A crop-spraying drone's canopy comes off often for access to the electronics, and this part keeps spray mist and dust out between its flat flange and the deck below. From the body's centre, with x pointing to the tail, the flange follows an outline set 9 mm inside these body corners, each rounded to a 12 mm radius: (160, 50), (151, 100), (190, 158), (158, 190), (100, 151), (50, 128), (-50, 128), (-100, 151), (-158, 190), (-190, 158), (-151, 100) and (-168, 60), all mirrored in y. The deck has a central hatch of 210 x 164 mm, screws with 7 mm washers at (±40, ±91), and 7 mm spacers at (±120, ±120) that hold flange and deck 2.5 mm apart. The part stays on the deck, and 100 are needed a year.

The joint needs something soft that fills 2.5 mm all round and springs back each time the canopy returns. Foam 4 mm thick is squeezed by 1.5 mm, a little over a third. The spacers take the screws' force, so tightening cannot crush it further.

The outside follows the flange. The opening is 250 x 200 mm with 50 mm corners, larger than the hatch by 20 mm at each end and 18 mm at each side. That puts its long edges at y = ±100, 5.5 mm outside the deck screws' washers, so the foam lies flat instead of riding over them.

Holes of 7.2 mm let the spacers stand directly on the deck with no foam caught beneath. The shape is flat and only 100 are needed, so it is laser-cut from sheet without a cutting die. The sheet must be closed-cell, as open cells soak up spray, and free of chlorine: neoprene and PVC foams give off hydrogen chloride under the laser. Closed cells push back hard, though: at about 50 kPa, the 300 cm² or so under the flange press with 1.5 kN, and the thin flange bows up between its four screws. A first seal must show that the foam still touches all round; if it does not, it must be cut as a narrow strip along the rim, which presses far less.

The part in CadQuery (millimetres):

```python
"""Canopy seal."""

from math import cos, radians, sin
import cadquery as cq

PRINT_FIT = 0.2  # play of the spacers in their holes, on the diameter
NOSE, TAIL, WAIST = (-168, 60), (160, 50), (50, 128)
EAR_ROOT, EAR_TIP = (178, 36), (246, 22)  # along and across an arm
SHELL_CORNER = 12
THUMB_R = 170
SEAL_T, SEAL_HOLE = 4, (250, 200, 50)
CANOPY_REST = (3.2, 7, 2.5)
CANOPY_INSET = 9


def turn(point, angle):
    a = radians(angle)
    return (point[0] * cos(a) - point[1] * sin(a), point[0] * sin(a) + point[1] * cos(a))


def ring_of(radius, count, start=0):
    return [turn((radius, 0), start + 360 * k / count) for k in range(count)]


def body_outline():
    corner = [turn((u, v), 45) for u, v in ((EAR_ROOT[0], -EAR_ROOT[1]), (EAR_TIP[0], -EAR_TIP[1]), EAR_TIP, EAR_ROOT)]
    rear = [*corner, WAIST]
    half = [TAIL, *rear, *[(-x, y) for x, y in reversed(rear)], NOSE]
    return half + [(x, -y) for x, y in reversed(half)]


def shell_plan(inset):
    outline = cq.Wire.makePolygon([cq.Vector(x, y, 0) for x, y in body_outline()], close=True)
    outline = outline.fillet2D(SHELL_CORNER, outline.Vertices())
    return cq.Workplane("XY").newObject([outline]).toPending().offset2D(-inset)


THUMB_SCREWS = ring_of(THUMB_R, 4, 45)

seal_hole = cq.Sketch().rect(SEAL_HOLE[0], SEAL_HOLE[1]).vertices().fillet(SEAL_HOLE[2])

seal = shell_plan(CANOPY_INSET).extrude(SEAL_T)
seal = seal.cut(cq.Workplane("XY").placeSketch(seal_hole).extrude(SEAL_T))
seal = seal.cut(
    cq.Workplane("XY")
    .pushPoints(THUMB_SCREWS)
    .circle((CANOPY_REST[1] + PRINT_FIT) / 2)
    .extrude(SEAL_T)
)

result = seal
```
